Job: close a toy's coin tube from below, guide the coin follower, seat its spring and stand on the case's floor. Datum: the coins' axis at the case's underside, z up, front +y, mm.
- Stands at z 1.3 on an ST2.2 × 6.5 screw from below, head flush at z 0.
- Coin tube: bore 24.2 at z 25.5, with four windows 1.9 × 1.3 at x ±7.85, from z 22.3.
- Follower: its plate comes to rest at z 25.5; its stem, 8.9 diameter, reaches z 3.
- Spring: 5.8 outside, 4.8 inside, seat at z 2.5, 5 N.
- The lid's catch pulls the tube's front up with 5 N.
- A metal tie at y −12.6 must hang on this piece until screwed: neck 2.8, round in front, square behind, free from z 13.8 to 17.7 between collars of 3.8. Above them its 2.8 shank runs up to z 24, and from z 22.5 the tie widens to 11.2, outside the tube's bore.
- Leg carriers slide beyond x ±5.9, |y| under 5.3, up to z 23.6.
- Case flats at x ±10.2.
- 100,000 a year.

Most of this piece is a well. It is 9.2 across at the mouth, for 0.15 of play round the stem, and its 1 mm wall keeps it inside the carriers' way. A two-plate mould makes it in ABS, with a long core drafted 0.58°.

At the bottom stands one boss with two jobs: the screw bites in it from below, and the spring sits round it.

The top is a 1.2 plate that fits the tube's bore. Four hooks below its edge snap about 0.5 into the tube's windows. The plate's rim is left off at the sides, where the carriers pass, and a rib at the front carries the catch's pull back to the well.

Two ribs run back from the well and end in jaws between z 14 and 17.5. The tie's round front spreads them, and they close behind its square back, so it hangs at the right angle. One edge of the plate is sunk 0.5 for the gate.

The part in build123d (millimetres):

```python
"""Cup floor."""

from functools import cache
from math import radians, tan
from build123d import *

R = 16  # the case's radius
PLAY, GAP = 0.1, 0.2  # a side in fits, and how far the cone of the hooks' faces leans in from HOOK_Z up to LEDGE_Z
WALL, SKIN = 1.2, 1  # of mouldings, and of flat plates
LEAD_IN = 0.3
DRAFT, CORE_DRAFT, SLIDE_DRAFT = 1, 0.8, 0.55  # degrees: as a rule, on deep cores, on faces that guide
SLOPE, CORE_SLOPE, SLIDE_SLOPE = (tan(radians(angle)) for angle in (DRAFT, CORE_DRAFT, SLIDE_DRAFT))
PILOT_DEPTH = 5.2
PILOT_LEAD = 0.15
BOSS_D = 4.4
PLASTIC_PILOT = (1.75, SLOPE)
PAD_Z = 1.3
LEDGE_Z = 25.5
STRAP_Y = -11.9
STRAP_D = 2.8
STRAP_W = 11.2
CUP_Y = 0.7
BORE_R = 11.95
GATE_SINK = 0.5  # cup, floor and follower are gated on a sunk flat, which keeps the stub out of their fits
SKIRT_X = 10.1
FLOOR_R, FLOOR_RIM_Y, FLOOR_RIB_Z = BORE_R + PLAY / 2, 6.4, 14
HOOK_X, HOOK_W, HOOK_Z, HOOK_H, HOOK_R = 7.85, 1.7, 22.3, 1.3, 12.65  # four hooks of the floor snap 0.5 into the tube's windows
JAW_GAP, JAW_Z, JAW_NOSE, JAW_HEEL_Y = 2, 17.5, 2.3, -10.7  # two jaws of the floor carry the strap, which is the brief's metal tie, until it is screwed
STEM_D = 8.9
STEM_PLAY = 0.15
WELL_WALL = 1
SPRING_Z = PAD_Z + WALL
UP = (Align.CENTER, Align.CENTER, Align.MIN)
DOWN = (Align.CENTER, Align.CENTER, Align.MAX)
CUT, KEEP = Mode.SUBTRACT, Mode.INTERSECT
FAR = 50  # past every piece


def block(xs, ys, zs, mode=Mode.ADD):
    """A box between three pairs of planes."""
    with Locations((sum(xs) / 2, sum(ys) / 2, sum(zs) / 2)):
        Box(*(abs(b - a) for a, b in (xs, ys, zs)), mode=mode)


def cone(z0, z1, r0, r1, y=0, mode=Mode.ADD):
    """A drafted upright round."""
    with Locations((0, y, z0)):
        Cone(r0, r1, z1 - z0, align=UP, mode=mode)


def prism(plane, corners, half=FAR, mode=Mode.ADD):
    """An outline, drawn out to both sides of its plane."""
    with BuildSketch(plane) as outline:
        Polygon(*corners, align=None)
    extrude(outline.sketch, half, both=True, mode=mode)


def flats(z0, z1, x0, x1, mode=KEEP):
    """What lies between two drafted flats at plus and minus x."""
    prism(Plane.XZ, [(-x0, z0), (x0, z0), (x1, z1), (-x1, z1)], mode=mode)


def pilot_hole(plane, pilot, depth=PILOT_DEPTH):
    """A cored hole with a lead-in, in which a tapping screw forms its thread."""
    r, slope = pilot[0] / 2, pilot[1]
    with Locations(plane):
        Cone(r - depth * slope, r, depth, align=DOWN, mode=CUT)
        Cone(r - PILOT_LEAD, r + PILOT_LEAD, 2 * PILOT_LEAD, align=DOWN, mode=CUT)


def strap_neck(grow):
    """The strap's section between the jaws: its round front opens them, and its square back is caught and clocked."""
    r = STRAP_D / 2 + grow
    with BuildSketch() as neck:
        Circle(r)
        Rectangle(2 * r, r, align=(Align.CENTER, Align.MAX))
    return neck.sketch


@cache
def make_cup_floor():
    """About the coins' axis: the floor of the cup, with a well for the follower's stem and the spring."""
    under, well, strap_y = LEDGE_Z - WALL, STEM_D / 2 + STEM_PLAY, STRAP_Y - CUP_Y
    taper, boss = (LEDGE_Z - PAD_Z) * SLIDE_SLOPE, PILOT_DEPTH + SKIN
    rim, lean = FLOOR_R + (LEDGE_Z - HOOK_Z) * SLIDE_SLOPE, (under - FLOOR_RIB_Z) * SLIDE_SLOPE
    with BuildPart() as hooks:
        cone(HOOK_Z, HOOK_Z + HOOK_H, HOOK_R + LEAD_IN, FLOOR_R)
        cone(HOOK_Z, LEDGE_Z, HOOK_R, HOOK_R - GAP, mode=KEEP)
        with BuildSketch():
            with Locations((HOOK_X, 0), (-HOOK_X, 0)):
                Rectangle(HOOK_W, FAR)
        extrude(amount=LEDGE_Z, mode=KEEP)
    with BuildPart() as jaws:
        # two ribs run back from the well, and their barbs snap 0.4 behind the strap's neck
        nose_y, heel_y = strap_y - JAW_NOSE, JAW_HEEL_Y - (under - JAW_Z) * SLOPE
        with BuildSketch(Plane.YZ):
            Polygon((-well / 2, under), (-well / 2, FLOOR_RIB_Z), (nose_y, FLOOR_RIB_Z), (nose_y, JAW_Z), (heel_y, JAW_Z), (JAW_HEEL_Y, under), align=None)
        extrude(amount=R, both=True)
        flats(FLOOR_RIB_Z, under, STRAP_D / 2 + SKIN, STRAP_D / 2 + SKIN + lean)
        flats(FLOOR_RIB_Z, under, JAW_GAP / 2, JAW_GAP / 2 - lean, mode=CUT)
        extrude(strap_neck(PLAY / 2).moved(Pos(Y=strap_y)), FAR, mode=CUT)
    with BuildPart() as rib:
        # at the front, it takes the catch's pull
        prism(Plane.YZ, [(well, under), (well, FLOOR_RIB_Z), (rim - SKIN, HOOK_Z), (rim - SKIN, under)])
        flats(FLOOR_RIB_Z, under, SKIN / 2, SKIN / 2 + lean)
    with BuildPart() as floor:
        cone(HOOK_Z, LEDGE_Z, rim, FLOOR_R)
        chamfer(floor.faces().sort_by(Axis.Z)[-1].edges(), LEAD_IN)
        add(hooks.part)
        # hollow below; its rim is left off over the legs' carriers and before the strap
        cone(HOOK_Z, under, rim - SKIN, rim - SKIN - PLAY, mode=CUT)
        block((-R, R), (-FLOOR_RIM_Y, FLOOR_RIM_Y), (0, under), mode=CUT)
        block((-STRAP_W / 2, STRAP_W / 2), (-R, 0), (0, under), mode=CUT)
        block((-SKIRT_X, SKIRT_X - GATE_SINK), (JAW_HEEL_Y, R), (0, FAR), mode=KEEP)
        add([rib.part, jaws.part])
        cone(PAD_Z, under, well + WELL_WALL - taper, well + WELL_WALL)
        cone(SPRING_Z, LEDGE_Z, well - taper, well, mode=CUT)
        cone(LEDGE_Z - LEAD_IN - PLAY, LEDGE_Z, well - PLAY, well + LEAD_IN, mode=CUT)
        # the screw's boss is also the spring's spigot
        cone(SPRING_Z, PAD_Z + boss, BOSS_D / 2 + PLAY, BOSS_D / 2)
        chamfer(floor.faces().filter_by(Axis.Z).filter_by_position(Axis.Z, SPRING_Z + 1, FLOOR_RIB_Z - 1).edges(), LEAD_IN)
        pilot_hole(Plane((0, 0, PAD_Z), z_dir=(0, 0, -1)), PLASTIC_PILOT, boss)
    return floor.part


result = make_cup_floor()
```
